Three square lift posts rise out of a narrow bay beside a boiling tank. Your part is the lid of that bay, and water must not get past it; we need 400 a year.

Use the line of the posts as centre, y back from the cabinet's front, z from the floor. The posts are 20 mm square, at y 230, 405 and 580. Each has a guide block below with its top at z 848.8, carrying two 7 mm bosses at 18 mm before and behind the post. A rubber wiper, 31 × 51, lies on the lid round each post. Its lip needs a 25 mm square opening to bend in. The finished top is at z 850, level with the benches.

On the tank side a deck upstand has its far face, the one towards the tank, 28.9 from centre and rises to 846; the deck itself is at 835. The outer wall's face is 29.2 out, up to 847. The front column's face is at y 0, top at 846. Behind the lid lies the backsplash's shelf: its front face is at y 698.8, its top at z 850, and the bend between them has an outside radius of 2.4 mm.

The guide blocks leave 1.2 mm below the finished top, so the lid is 1.2 mm 304 sheet, laser-cut and folded. Resting on all three blocks, it needs no ribs.

Water is turned away by overlap, not sealant, except at the rear. Skirts on both long sides and at the front come down to 836.5, outside the upstand, outer wall and column. They lap these by about 10 mm and stay 1.5 mm above the deck, so water drains from under the edge. Folded with plain corner reliefs, the lid would have an open notch 2.6 mm square at each of the two front corners, where nothing laps and splashes get in. So the top and skirts are carried out to meet there, and both corners are welded shut from outside and ground flush. Their upright edges stay square and are only blunted: a round like that of the bends would thin the weld to 0.7 mm. The lid is 61 mm wide, which leaves only tenths of a millimetre at each lap, so no weld may stand out inside. The rear end stops 0.2 mm short of the backsplash's face; that seam has no lap, and the backsplash's bend widens it to 0.5 mm at the lid's underside and 2.6 mm at its top. Left open, it lets water into the bay. So this groove is filled with silicone, flush with the top and over the lid's whole width, when the lid is fitted. The bead runs on 5 mm down the rear end of each skirt, past the tops of the upstand and the outer wall. It must be cut before the lid is lifted, and laid afresh afterwards; its tightness is still to be tested.

Each post gets a 25 mm square opening with 4.5 mm corners. That gives the wiper's lip 2.5 mm all round, while its rim still lies on metal. Beside it, two 7.8 mm holes drop over the bosses, which place the lid; 0.8 mm of clearance lets all six go in together.

CAD program (FreeCAD, mm):

```python
"""Bay top. About the line of its posts. Its skirts lap over the deck's upstand, the column and the side panel, and are welded together at the front corners."""

import FreeCAD as App
import Part
from FreeCAD import Vector

SKIN = 1.2
WIDTH = 610
CABINET_DEPTH = 700
BAY_Z = 850
FRAME_BACK = CABINET_DEPTH - SKIN
BAY_SKIRT = 836.5
BAY_LAP = SKIN + 0.3
POST_X, POST_PITCH = 274.5, 175
POST_YS = [230 + k * POST_PITCH for k in range(3)]
POST = 20
POST_CORNER = 2
PLATE_SCREW_V = 18
LIP_ROOM = 25
SIDES = (-1, 1)


def hood(inset):
    """The lid's outline filled solid, its top, front and sides moved in by inset. The front corners are square, to be welded."""
    top = BAY_Z - inset
    solid = Part.makeBox(2 * (half - inset), end + BAY_LAP - inset, top - BAY_SKIRT,
                         Vector(inset - half, inset - BAY_LAP, BAY_SKIRT))
    bends = [e for e in solid.Edges
             if e.CenterOfMass.z > top - 0.01 and e.CenterOfMass.y < end - 0.01]  # the three bends; the rear end has none
    return solid.makeFillet(2 * SKIN - inset, bends)


BOSS_D = 7

half, end = WIDTH / 2 - POST_X, FRAME_BACK - 0.2  # the groove behind the end is filled with silicone at fitting
outside, room = hood(0), hood(SKIN)

openings = []
for y in POST_YS:
    lip = Part.makeBox(LIP_ROOM, LIP_ROOM, SKIN, Vector(-LIP_ROOM / 2, y - LIP_ROOM / 2, BAY_Z - SKIN))
    corners = [e for e in lip.Edges if e.BoundBox.ZLength > SKIN / 2]
    openings.append(lip.makeFillet(POST_CORNER + (LIP_ROOM - POST) / 2, corners))
    for e in SIDES:
        openings.append(Part.makeCylinder((BOSS_D + 0.8) / 2, SKIN, Vector(0, y + e * PLATE_SCREW_V, BAY_Z - SKIN)))

result = outside.cut(room).cut(openings).removeSplitter()
Part.show(result)
```
